Design the seat between a drone motor and the square boom under it.

- The boom is 16 mm wide with a flat top. Take the datum where the motor's axis meets that top.
- The motor's base is 36 mm across and flat. It has four M3 threads, 4.5 mm deep, on a 25 mm circle.
- Two of the threads lie over the boom's centreline. Their bolts come up through the boom.
- The other two lie 12.5 mm to each side, beyond the boom, and are reached from below by M3 x 10 screws.
- Thrust is 28 N upward, and the motor's reaction about its axis is 0.64 N m.
- The seat must keep the motor square to the boom.
- Low mass; outdoor use; 400 a year.

The boom is only 16 mm wide, so two of the motor's four screws miss it. The mount has to widen the boom's top to the motor's 36 mm base and turn those two screws into useful ones.

I make it a 36 mm disc, 6 mm high, with a slot underneath that straddles the boom. The slot is 16.3 mm wide, 0.15 mm clear a side, and its edges have a small lead-in. Its flanks reach 3.5 mm down the boom and are 32 mm long, so they keep the motor square and take its 0.64 N m.

Over the boom a 2.5 mm deck remains. Beside it the full 6 mm stands under the outer screws, which leaves an M3 x 10 with 4 mm of thread in the motor. The centre has a 16 mm hole.

It is milled from 6061: outline, slot and holes from below, then the motor's face in soft jaws. Anodising finishes it.

CAD program (OpenSCAD, mm):

```openscad
// Motor mount.

$fn = 96;

M3_CLEAR = 3.4;
LEAD_IN = 0.4;
BOOM = 16;
TEE_PLAY = 0.3;
MOUNT_D = 36;
MOUNT_HEIGHT = 6;
MOUNT_DECK = 2.5;
MOUNT_EYE = 16;
MOTOR_PCD = 25;  // the usual base of 40 and 50 mm outrunners: 4 x M3 on 25
eps = 0.01;

slot = (BOOM + TEE_PLAY) / 2;
floor_z = MOUNT_DECK - MOUNT_HEIGHT;

module hole(d) {
    translate([0, 0, floor_z - eps])
        cylinder(d = d, h = MOUNT_HEIGHT + 2 * eps);
}

module boom_slot() {
    mouth = [
        [slot + LEAD_IN, floor_z - eps],
        [slot + LEAD_IN, floor_z],
        [slot, floor_z + LEAD_IN],
        [slot, 0]
    ];
    rotate([90, 0, 0])
        linear_extrude(height = 2 * MOUNT_D, center = true)
            polygon(concat(mouth, [for (i = [len(mouth) - 1 : -1 : 0]) [-mouth[i][0], mouth[i][1]]]));
}

difference() {
    translate([0, 0, floor_z])
        cylinder(d = MOUNT_D, h = MOUNT_HEIGHT);
    boom_slot();
    hole(MOUNT_EYE);
    for (a = [0 : 90 : 270])
        rotate([0, 0, a])
            translate([MOTOR_PCD / 2, 0, 0])
                hole(M3_CLEAR);
}
```
